Four motors at a robot's elbow share one welded sheet cover. This piece is its right side and roof. Datum: elbow axis; x forward, y left, z up, mm.

- Elbow motor: 174 square on the axis, ending at y −193, with an encoder cap up to y −241. M8 threads in its end at x ±55, z −25, will take spacers. Its power plug stands at x 95 to 155, y −148, and must stay reachable from the right.
- Wrist motors: 130 square, lying along x, at (y, z) = (67, 324), (−67, 324) and (−115, 192). They stand on a gear case whose wall is at x 175.
- Back sheet, to be welded on: outer face at x −64 down to z 153, slanting to x −92 at z 120, then straight down to z −32.
- Bottom tray, to be welded on: from (x −92, z −33) straight down to z −107, slanting to (−40, −166), then level to x 100.
- Splash and knocks; 1,200 a year.

One sheet forms both side and roof, because a fold costs less than a welded corner. It is 2 mm DC01, laser cut and bent twice, with a sloping strip between the two faces.

The side stands at y −267, 25 mm clear of the elbow motor's encoder cap. The roof lies at z 397, about 6 mm over the upper wrist motors, and runs across to y 128.

The rear and lower edges follow the outer faces of the back sheet and tray exactly. The three pieces then meet at their corners, where they are welded and ground flush.

In front, the lower part stops at x 100, which leaves the elbow motor's power plug open to the hand. Higher up the edge runs forward to between x 140 and 157, still short of the gear case, so the cover can be drawn off backward.

Two 9 mm holes at x ±55 take screws into the spacers on the motor.

CAD program (build123d, mm):

```python
"""Elbow cover side."""

from typing import NamedTuple
from build123d import *

PX = (1, 0, 0)
PY = (0, 1, 0)
NY = (0, -1, 0)
PZ = (0, 0, 1)
PITCH = {3: 0.5, 4: 0.7, 5: 0.8, 6: 1, 8: 1.25, 10: 1.5, 12: 1.75, 16: 2, 20: 2.5, 24: 3}
CLEAR = {3: 3.4, 4: 4.5, 5: 5.5, 6: 6.6, 8: 9, 10: 11, 12: 13.5, 16: 17.5, 20: 24}
LEAD_IN = 0.5  # chamfer on every seat and shaft end
SEAL_LEAD = (1.5, 2.6)
CORD, GLAND = 3, (4, 2.4)  # O-rings, and the width and depth of their grooves: squeezed 20%, filled 74%
COVER_Y = -268
SHEET, BEND_R = 2, 2  # motor covers


class Holes(NamedTuple):
    """Like holes that start at spots and go in against out. A sink (diameter, height) stands over each spot."""
    spots: list
    out: tuple
    d: float
    depth: float
    kind: str = "through"  # or tapped, tapped through, port, reamed, reamed flat, reamed through
    sink: tuple = None


class Bore(NamedTuple):
    """A stepped seat: (diameter, depth from the mouth), the widest first. An O-ring slides into the diameter that is sealed."""
    at: tuple
    out: tuple
    steps: list
    through: bool = True
    sealed: float = None

    def leads(self):
        """Diameter, depth of the mouth, and width and depth of the lead-in of each step."""
        tops = [0] + [depth for _, depth in self.steps]
        return [(d, top, *(SEAL_LEAD if d == self.sealed else (LEAD_IN, LEAD_IN) if depth - top > 2 else (0, 0))) for (d, depth), top in zip(self.steps, tops)]


class BackFace(NamedTuple):
    """The ring behind a flange on which screw heads bear."""
    at: tuple
    out: tuple
    inner: float
    outer: float
    width: float = 6


class Groove(NamedTuple):
    """The groove in a flat face for an O-ring of that bore."""
    at: tuple
    out: tuple
    bore: float


def cleared(spots, out, m, depth, sink=None):
    return Holes(spots, out, CLEAR[m], depth, sink=sink)


def point(axis, t, u, v):
    """The point at t along an axis; (u, v) are the other two coordinates in their order."""
    return {"x": (t, u, v), "y": (u, t, v), "z": (u, v, t)}[axis]


def seat(at, out, across=None):
    """The place at a point with its z along out."""
    across = across or (PY if abs(Vector(out).Y) < 1e-6 else PZ if abs(Vector(out).Z) < 1e-6 else PX)
    return Plane(tuple(at), x_dir=across, z_dir=out).location


def across(axis, t):
    return {"x": Plane.YZ.offset(t), "y": Plane.XZ.offset(-t), "z": Plane.XY.offset(t)}[axis]


def outline(corners):
    """A polygon; a third number rounds that corner."""
    with BuildSketch() as s:
        Polygon(*[c[:2] for c in corners], align=None)
        for c in corners:
            if len(c) > 2 and c[2]:
                fillet(s.vertices().sort_by_distance((*c[:2], 0))[0], c[2])
    return s.sketch


def prism(axis, t0, t1, sketch, edge=0, mode=Mode.ADD):
    """Extrudes a sketch along an axis from t0 to t1; edge rounds both rims."""
    with BuildPart() as p:
        extrude(across(axis, t0) * sketch, t1 - t0, dir=point(axis, 1, 0, 0))
        if edge:
            rims = p.faces().filter_by(across(axis, 0))
            fillet([e for f in rims for e in f.edges()], edge)
    add(p.part, mode=mode)


def cutter(feature):
    """The half section of a hole or bore, with its mouth at 0."""
    if isinstance(feature, Groove):
        inner = (feature.bore + CORD - GLAND[0]) / 2
        return [(inner, 0), (inner + GLAND[0], 0), (inner + GLAND[0], -GLAND[1]), (inner, -GLAND[1])]
    if isinstance(feature, BackFace):
        return [(feature.inner, 0), (feature.outer + 1, 0), (feature.outer + 1, feature.width), (feature.inner, feature.width)]
    if isinstance(feature, Bore):
        corners = [(0, 0)]
        for (d, top, wide, deep), (_, depth) in zip(feature.leads(), feature.steps):
            corners += [(d / 2 + wide, -top)] * bool(wide) + [(d / 2, -top - deep), (d / 2, -depth)]
        return corners + [(0, -depth)]
    r, depth = feature.d / 2, feature.depth
    mouth = [(0, feature.sink[1]), (feature.sink[0] / 2, feature.sink[1]), (feature.sink[0] / 2, 0)] if feature.sink else [(0, 0)]
    if feature.kind in ("tapped", "reamed"):
        core, more = ((feature.d - PITCH[feature.d]) / 2, 2.5 * PITCH[feature.d]) if feature.kind == "tapped" else (r - 0.1, 1)
        return mouth + [(r, 0), (r, -depth), (core, -depth), (core, -depth - more), (0, -depth - more - 0.6 * core)]
    return mouth + [(r, 0), (r, -depth), (0, -depth)]


def machine(features):
    """Cuts holes and bores into the piece that is being built."""
    tools = []
    for feature in features.values() if isinstance(features, dict) else features:
        with BuildPart() as tool:
            revolve(Plane.XZ * outline(cutter(feature)), Axis.Z)
        tools += [seat(p, feature.out) * tool.solid() for p in (feature.spots if isinstance(feature, Holes) else [feature.at])]
    if tools:
        add(tools, mode=Mode.SUBTRACT)


def strip(path, t=SHEET, r=BEND_R):
    """The section of a sheet that is folded along path, its middle line."""
    ways = [(Vector(b) - Vector(a)).normalized() for a, b in zip(path, path[1:])]
    sides = {1: [], -1: []}
    for k, p in enumerate(path):
        a, b = ways[max(k - 1, 0)], ways[min(k, len(ways) - 1)]
        mitre, turn = Vector(-a.Y - b.Y, a.X + b.X) / (1 + a.dot(b)), a.cross(b).Z
        for side, corners in sides.items():
            q = Vector(p) + mitre * (side * t / 2)
            corners.append((q.X, q.Y, 0 if abs(turn) < 1e-6 else r if turn * side > 0 else r + t))
    return outline(sides[1] + sides[-1][::-1])


ELBOW_SIDE_PATH = [(COVER_Y + 1, -166), (COVER_Y + 1, 335), (-195, 397), (128, 397)]
ELBOW_SIDE_SCREWS = [(x, COVER_Y, -25) for x in (-55, 55)]

with BuildPart() as p:
    prism("x", -92, 158, strip(ELBOW_SIDE_PATH))
    edge = [(-64, 400), (-64, 153.4), (-92, 120.4), (-92, -107.4), (-40.4, -166), (100, -166), (100, 85), (140, 89), (157, 177), (141, 325), (141, 400)]
    prism("y", -280, 140, outline(edge), mode=Mode.INTERSECT)
    machine([cleared(ELBOW_SIDE_SCREWS, NY, 8, SHEET)])

result = p.part
```
